A robot's elbow: this body swings on the lower arm, carries the forearm's roll drive and lets the cables through. Datum is the elbow axis in the arm's middle plane. A 30 mm shaft runs through the arm's fork, 72 mm wide inside, with 10 mm spacers between its bearings, which start 43 mm from the middle, and this body. A link pulls with 26 kN at peak on a 25 mm pin, 133 mm behind and 23 below the axis; the link's bearing is centred 67 mm to the near side, with its spacer ending at 48. The forearm's axis runs forward 125 mm above. Its drive bolts on 120 mm ahead, with a 118 mm pilot and twelve M5 screws on 131. The belt motor, with a 60 mm flange, lies parallel, 107 mm to the near side. It sits on a slotted slide plate, 6 mm thick, which tightens the belt and is held to a seat 48 mm ahead of the axis by four M5 screws, 36 mm apart across and 82 in height. A 12 mm cable bundle arrives through the fork. Indoors, oil mist; 500 a year.

Shaft, pin, drive and motor must hold their places to each other round a hollow room, so one cored sand casting in A356 does it, with 6 mm walls to keep the moving mass low. It is heat-treated to T6, which yields at about 165 MPa; as cast, at about 85, it would give way at the link's pin.

A tongue 66 mm wide over its faces goes into the fork and fills the space between the spacers. It is hollow for the cables, which pass over a 46 mm boss cast through it. The shaft's nut can clamp on that solid boss without crushing the tongue.

The link pulls outside the body, so its pin works as a cantilever. I give it a seat 56 mm long, where the pressure at the mouth peaks near 113 MPa. A seat half as long would see about 300 and crush the aluminium.

A barrel takes the drive's pilot, and a case at the side encloses the belt. A large opening in the far wall lets hands reach the cables and the belt, and its rim is faced for a cover.

CAD program (CadQuery, mm):

```python
"""Elbow housing."""

import math
import cadquery as cq


class Hub(tuple):
    """A circle that an outline wraps round."""


class Holes:
    """Like holes. kind: "drilled", "tapped" or "reamed"."""

    def __init__(self, side, level, spots, d, depth, kind="drilled", blind=False):
        self.side, self.level, self.spots = side, level, spots
        self.d, self.depth, self.kind, self.blind = d, depth, kind, blind


class Bore:
    """A stepped bore, widest first: (diameter, depth) or, for a seat with a lead-in, (diameter, depth, H7)."""

    def __init__(self, side, level, at, steps):
        self.side, self.level, self.at, self.steps = side, level, at, steps


class Flat:
    """A milled face or slot: area is (u0, v0, u1, v1, corner radius), rise the height that is cleared above it."""

    def __init__(self, side, level, area, rise=4):
        self.side, self.level, self.area, self.rise = side, level, area, rise


def ring(pcd, count, first=0.0, at=(0, 0)):
    return spokes(pcd, [first + 360 * k / count for k in range(count)], at)


def spokes(pcd, angles, at=(0, 0)):
    return [(at[0] + pcd / 2 * math.cos(math.radians(a)), at[1] + pcd / 2 * math.sin(math.radians(a))) for a in angles]


def grid(us, vs):
    return [(u, v) for u in us for v in vs]


def disc(r, at=(0, 0)):
    return [Hub((*at, r))]


def panel(u0, v0, u1, v1, r):
    return [(u0, v0, r), (u1, v0, r), (u1, v1, r), (u0, v1, r)]


def round_area(r, at=(0, 0)):
    return (at[0] - r, at[1] - r, at[0] + r, at[1] + r, r)


def belt_centres(length, small, large):
    """Centre distance of two pulleys, given by their teeth, under a belt of that pitch length."""
    free = length - BELT_PITCH * (small + large) / 2
    return (free + math.sqrt(free ** 2 - 2 * (BELT_PITCH * (large - small) / math.pi) ** 2)) / 4


DRAFT = 1.2
STOCK = 3
LEAD_IN = 0.6
H7 = True
CENTRE = (0, 0)
PITCH = {2.5: 0.45, 3: 0.5, 4: 0.7, 5: 0.8, 6: 1.0, 8: 1.25, 10: 1.5, 12: 1.75, 14: 2.0, 16: 2.0}
CRANK_L = 135
ELBOW_RISE = 125
CRANK_DIP = 10  # below the forearm's line
LINK_PIN = spokes(2 * CRANK_L, [-CRANK_DIP])[0]
BELT_PITCH = 5
SMALL_TEETH = 24
LARGE_TEETH = 40
J4_BELT_L = 375
J4_SPAN = belt_centres(J4_BELT_L, SMALL_TEETH, LARGE_TEETH)
SLIDE_SLOTS = grid((-18, 18), (-41, 41))
BOTH_SIDES = (("-Y", -1), ("+Y", 1))
J3_ZERO_R = 66
J3_ZERO_TONGUE = 160
PIN_BEARING = (25, 47, 30)
LINK_PARTING = -72
LINK_HALF = 13
LINK_FACE = LINK_PARTING - LINK_HALF
PIN_NUT_SEAT = 93
J4_AXIS = (0, ELBOW_RISE)
J4_MOTOR = (-J4_SPAN, ELBOW_RISE)
J4_CAP_AT = (J4_MOTOR[0] - 6, ELBOW_RISE)
HOUSING_HALF, HOUSING_WALL, TONGUE_HALF, TONGUE_ROOM = 56, 6, 31, 17
HOUSING_FACE, BARREL_R = -120, 73
HOUSING = [(-75, 199, 14), (10, 201, 30), (152, 163, 30), (188, 122, 20), (188, 88, 20), (150, 42, 20), (150, 16, 14),
           (72, 16, 14), (42, 60, 25), (-75, 60, 14)]
TONGUE = [(-112, 85, 8), (-108, 54, 8), Hub((0, 0, 42)), (74, -14, 12), Hub((*LINK_PIN, 37)), (160, 60, 10), (150, 85, 8)]
PIVOT_BOSS_R, WAY_END, WAY_ROOF, WAY_HOLE, WAY_HOLE_D = 23, 80, 79, (2, 64), 18
TONGUE_WAY = [(-66, 38, 8), (-120, -10, 8), (-60, -90, 8), (70, -70, 8), (64, 0, 8), (WAY_END, 30, 8), (WAY_END, WAY_ROOF, 4), (-40, WAY_ROOF, 8), (-45, 56, 8)]
WAY_HOOD = panel(-51, 10, WAY_END + HOUSING_WALL, WAY_ROOF + HOUSING_WALL, 6)
BELT_CASE, BELT_CASE_END, BELT_ROOM = panel(-91, 60, -43, 190, 14), 160, panel(-81, 68, -56, 182, 8)
INDEX_LUG = panel(-84, 190, -62, 208, 4)
CAP_SEAT, SLIDE_SEAT, TONGUE_FACE, LUG_FACE, LUG_R = -86, -48, 33, -48, 26
HOUSING_HATCH = [(5, 84, 10), (80, 84, 10), (95, 52, 10), (124, 52, 10), (160, 105, 12), (135, 140, 12), (5, 172, 10)]
HOUSING_HATCH_FACE = HOUSING_HALF + 2
HOUSING_HATCH_SCREWS = [(-3, 92), (-3, 165), (80, 162), (158, 122), (110, 44)]
HOUSING_COVER = [(-10, 72, 12), (70, 72, 10), (86, 36, 12), (131, 36, 12), (176, 105, 20), (144, 153, 20), (-10, 190, 12)]
BLANKING_SCREWS = [(8, 120), (82, 120), (140, 136), (162, 99), (133, 66)]
BLANKING_PLATE = [(0, 98, 8), (108, 98, 6), (110, 70, 6), (135, 52, 8), (173, 90, 12), (171, 120, 12), (146, 145, 12),
                  (0, 143, 8)]  # closes the tooling holes behind the J4 motor
BLANKING_PAD, BLANKING_TAPS = Flat("-Y", -HOUSING_HATCH_FACE, (-12, 40, 185, 158, 10)), Holes("-Y", -HOUSING_HATCH_FACE, BLANKING_SCREWS, 4, 9, "tapped")
HOUSING_EARTHS = Holes("+Y", -32, [(130, 92), (72, 98)], 5, 11, "tapped", True)  # from the lower arm, and on to the forearm
HOUSING_CLIPS = Holes("+Y", -6, [(100, 79), (70, 138.5)], 5, 11, "tapped", True)
HOUSING_TOOLING = Holes("-Y", -HOUSING_HATCH_FACE - STOCK, grid((20, 45, 120), (108, 132)), 6, 12)  # behind the motor
J4_LEAD_HOLE = (116, 44)
GUARD_X = -52  # where a separate sheet guard stands, which keeps fingers and cables off the belt
GUARD_RIBS = [panel(GUARD_X - 2, low, GUARD_X + 4, high, 2) for low, high in ((61, 80), (170, 199))]
GUARD_TAPS = Holes("+Y", HOUSING_WALL - HOUSING_HALF, grid((18, 33), (120,)), 4, HOUSING_WALL + 2, "tapped")
CARRIER_SCREWS = (131, 12, 15)
HOUSING_CUTS = [
    *(Flat(s, k * TONGUE_FACE, round_area(38)) for s, k in BOTH_SIDES),
    Bore("-Y", -TONGUE_FACE, CENTRE, [(30, 2 * TONGUE_FACE + STOCK + 1, H7)]),
    Flat("-Y", LUG_FACE, round_area(34, LINK_PIN)),
    Bore("-Y", LUG_FACE, LINK_PIN, [(PIN_BEARING[0], 57, H7)]),
    Bore("+Y", LINK_FACE + PIN_NUT_SEAT + 7, LINK_PIN, [(41, 7)]),
    Holes("+Y", TONGUE_HALF, spokes(2 * J3_ZERO_R, [J3_ZERO_TONGUE]), 6, 9, "reamed", True),
    Holes("-Y", -HOUSING_HALF, [J4_LEAD_HOLE], 24, 8),
    Flat("+Y", HOUSING_HATCH_FACE, (-35, 15, 200, 215, 32)),
    Holes("+Y", HOUSING_HATCH_FACE, HOUSING_HATCH_SCREWS, 4, 9, "tapped"),
    Flat("-X", HOUSING_FACE, round_area(BARREL_R + 8, J4_AXIS), 6),
    Bore("-X", HOUSING_FACE, J4_AXIS, [(118, 20, H7)]),
    Holes("-X", HOUSING_FACE, ring(*CARRIER_SCREWS, J4_AXIS), 5, 14, "tapped", True),
    Bore("-X", CAP_SEAT - 4, J4_CAP_AT, [(77, 4), (56, 13)]),
    Holes("-X", CAP_SEAT, ring(66, 4, 45, J4_CAP_AT), 3, 8, "tapped"),
    Flat("-Y", -66, (SLIDE_SEAT, 45, SLIDE_SEAT + 20, 205, 10), BELT_CASE_END - 66),
]
SLIDE_TAPS = Holes("+X", SLIDE_SEAT, [(J4_MOTOR[0] + u, ELBOW_RISE + v) for u, v in SLIDE_SLOTS], 5, 12, "tapped")
HOUSING_JIG = [SLIDE_TAPS, HOUSING_CLIPS, HOUSING_EARTHS, GUARD_TAPS, BLANKING_TAPS]


def way(side):
    return cq.Vector(*((side[1] == axis) * int(side[0] + "1") for axis in "XYZ"))


def point(side, level, spot):
    u, v = spot
    return cq.Vector(*{"X": (level, u, v), "Y": (u, level, v), "Z": (u, v, level)}[side[1]])


def on(side, level, spot=CENTRE):
    """A place whose z points out of that side."""
    x_dir = cq.Vector(0, 1, 0) if side[1] == "X" else cq.Vector(1, 0, 0)
    return cq.Location(cq.Plane(point(side, level, spot), x_dir, way(side)))


def polar(r, angle):
    return cq.Vector(r * math.cos(angle), r * math.sin(angle), 0)


def corners(outline, inset=0.0):
    """Start, middle and end of the arc at each corner and hub, anticlockwise."""
    if sum(a[0] * b[1] - a[1] * b[0] for a, b in zip(outline, outline[1:] + outline[:1])) < 0:
        outline = outline[::-1]
    normals, arcs = [], []
    for a, b in zip(outline, outline[1:] + outline[:1]):
        du, dv = b[0] - a[0], b[1] - a[1]
        step = a[2] * isinstance(a, Hub) - b[2] * isinstance(b, Hub)
        normals.append(math.atan2(dv, du) - math.acos(step / math.hypot(du, dv)))
    for node, before, after in zip(outline, normals[-1:] + normals, normals):
        centre, r = cq.Vector(node[0], node[1], 0), node[2]
        if isinstance(node, Hub):
            turn = (after - before) % (2 * math.pi)
        else:
            turn = math.remainder(after - before, 2 * math.pi)
            r = math.copysign(r, turn)
            centre = centre - polar(r / math.cos(turn / 2), before + turn / 2)
        arcs.append([centre + polar(r - inset, angle) for angle in (before, before + turn / 2, before + turn)])
    return arcs


def profile(outline, inset=0.0, plane="XY", origin=(0, 0, 0)):
    """The sketch of an outline."""
    sketch = cq.Workplane(plane, origin=origin)
    if len(outline) == 1:
        u, v, r = outline[0]
        return sketch.moveTo(u, v).circle(r - inset)
    arcs = corners(outline, inset)
    here = arcs[0][0]
    sketch = sketch.moveTo(here.x, here.y)
    for start, middle, end in arcs:
        if (start - here).Length > 1e-6:
            sketch = sketch.lineTo(start.x, start.y)
        if (end - start).Length > 1e-6:
            sketch = sketch.threePointArc((middle.x, middle.y), (end.x, end.y))
        here = end
    return sketch.close()


def boss(side, level, outline, height, edge=0.0, inset=0.0, draft=DRAFT):
    """An outline raised from a level toward a side, with draft and a rounded rim."""
    if side in ("-X", "+Y", "-Z"):
        outline = [Hub((n[0], -n[1], n[2])) if isinstance(n, Hub) else (n[0], -n[1], n[2]) for n in outline]
    raised = profile(outline, inset).extrude(height, taper=draft)
    if edge:
        raised = raised.faces(">Z").edges().fillet(edge)
    return cq.Workplane(obj=raised.val().moved(on(side, level)))


def slab(outline, half, edge=0.0, inset=0.0, draft=DRAFT):
    """A side outline with draft both ways from the parting plane y = 0."""
    return boss("-Y", 0, outline, half, edge, inset, draft).union(boss("+Y", 0, outline, half, edge, inset, draft))


def blended(body, radius, other):
    """Bodies joined with a fillet where they meet."""
    old = cq.Compound.makeCompound(body.edges().vals() + other.edges().vals())

    def is_new(edge):
        return cq.Vertex.makeVertex(*edge.positionAt(0.5).toTuple()).distance(old) > 0.01

    return body.union(other).edges().filter(is_new).fillet(radius)


def spun(points):
    """The solid that a closed (radius, z) polygon sweeps round z."""
    return cq.Workplane("XZ").polyline(points).close().revolve(360, (0, 0, 0), (0, 1, 0)).val()


def tap_drill(d):
    return round(d - PITCH[d] + 0.001, 1)


def removed(cut):
    """The solids that a machined feature takes away."""
    if isinstance(cut, Flat):
        u0, v0, u1, v1, r = cut.area
        outline = disc(r, (u0 + r, v0 + r)) if max(u1 - u0, v1 - v0) < 2 * r + 1e-6 else panel(*cut.area)
        return [boss(cut.side, cut.level, outline, cut.rise, draft=0).val()]
    if isinstance(cut, Bore):
        steps, spots = cut.steps, [cut.at]
    else:
        steps, spots = [(cut.d, cut.depth)], cut.spots
        if cut.blind and cut.kind == "tapped":
            steps.append((tap_drill(cut.d), cut.depth + 2 * PITCH[cut.d]))
        if cut.blind and cut.kind == "reamed":
            steps[-1] = (cut.d, cut.depth + 1)
    wall, top = [(0, 0)], 0
    for d, depth, *seat in steps:
        wall += [(d / 2 + LEAD_IN, top), (d / 2, top - LEAD_IN)] if seat else [(d / 2, top)]
        top = -depth
        wall.append((d / 2, top))
    hole = spun(wall + [(0, top)])
    return [hole.moved(on(cut.side, cut.level, spot)) for spot in spots]


def machine(piece, *cuts):
    """Takes faces, bores and holes off a part."""
    tools = [solid for cut in cuts for solid in removed(cut)]
    return cq.Workplane(obj=piece.val().cut(*tools).clean())


elbow_housing_skin = (
    boss("+X", HOUSING_FACE - 10, disc(BARREL_R, J4_AXIS), 90, draft=0)
    .intersect(slab(panel(HOUSING_FACE - STOCK - 1.5, 0, -50, 250, 5), 80))
    .union(blended(slab(HOUSING, HOUSING_HALF, 10), 8, slab(TONGUE, TONGUE_HALF, 4)))
    .union(slab(disc(30), TONGUE_FACE + STOCK))
    .union(boss("-Y", 0, disc(LUG_R + 1, LINK_PIN), STOCK - LUG_FACE))
    .union(boss("-Y", 0, BELT_CASE, BELT_CASE_END, 9))
    .union(boss("+Y", 45, HOUSING_COVER, HOUSING_HALF + 2 + STOCK - 45, inset=-1))
    .union(boss("-Y", -45, BLANKING_PLATE, HOUSING_HATCH_FACE + STOCK - 45, inset=-1))
    .union(slab(INDEX_LUG, 10, 3))
)

tongue_way = (
    profile(TONGUE_WAY, plane="XZ", origin=(0, TONGUE_ROOM, 0))
    .moveTo(0, 0)
    .circle(PIVOT_BOSS_R)
    .extrude(2 * TONGUE_ROOM)
    .faces("|Y")
    .edges()
    .fillet(3)
)

elbow_housing_room = (
    slab(HOUSING, HOUSING_HALF - HOUSING_WALL, 4, HOUSING_WALL)
    .cut(slab(WAY_HOOD, TONGUE_ROOM + HOUSING_WALL, 5, draft=0))
    .union(tongue_way)
    .union(boss("+X", WAY_END - 1, disc(WAY_HOLE_D / 2, WAY_HOLE), HOUSING_WALL + 2, draft=0))
    .union(boss("+X", HOUSING_FACE - 40, disc(59 - STOCK, J4_AXIS), 70, draft=0))
    .union(boss("+X", HOUSING_FACE + 19, disc(BARREL_R - 7, J4_AXIS), 43, 4, draft=0))
    .union(boss("-Y", 0, BELT_ROOM, BELT_CASE_END - 10, 4))
    .union(boss("+X", CAP_SEAT - 10, disc(25, J4_CAP_AT), 25, draft=0))
    .union(boss("+X", SLIDE_SEAT - 15, disc(26, J4_MOTOR), 25, draft=0))
    .union(boss("-Y", 60, disc(23, LINK_PIN), 60 - LINK_FACE - PIN_NUT_SEAT - STOCK, 3))
    .union(boss("-Y", 20, disc(10.5, LINK_PIN), 95))
    .union(boss("+Y", 30, HOUSING_HATCH, 60))
)
for rib in GUARD_RIBS:
    elbow_housing_room = elbow_housing_room.cut(boss("+Y", -HOUSING_HALF, rib, 2 * HOUSING_HALF, draft=0))
for holes in (HOUSING_CLIPS, HOUSING_EARTHS):
    for spot in holes.spots:
        elbow_housing_room = elbow_housing_room.cut(boss("+Y", -52, disc(8, spot), 52 + holes.level, 2))

result = machine(elbow_housing_skin.cut(elbow_housing_room), HOUSING_TOOLING, *HOUSING_CUTS, BLANKING_PAD, *HOUSING_JIG)
```
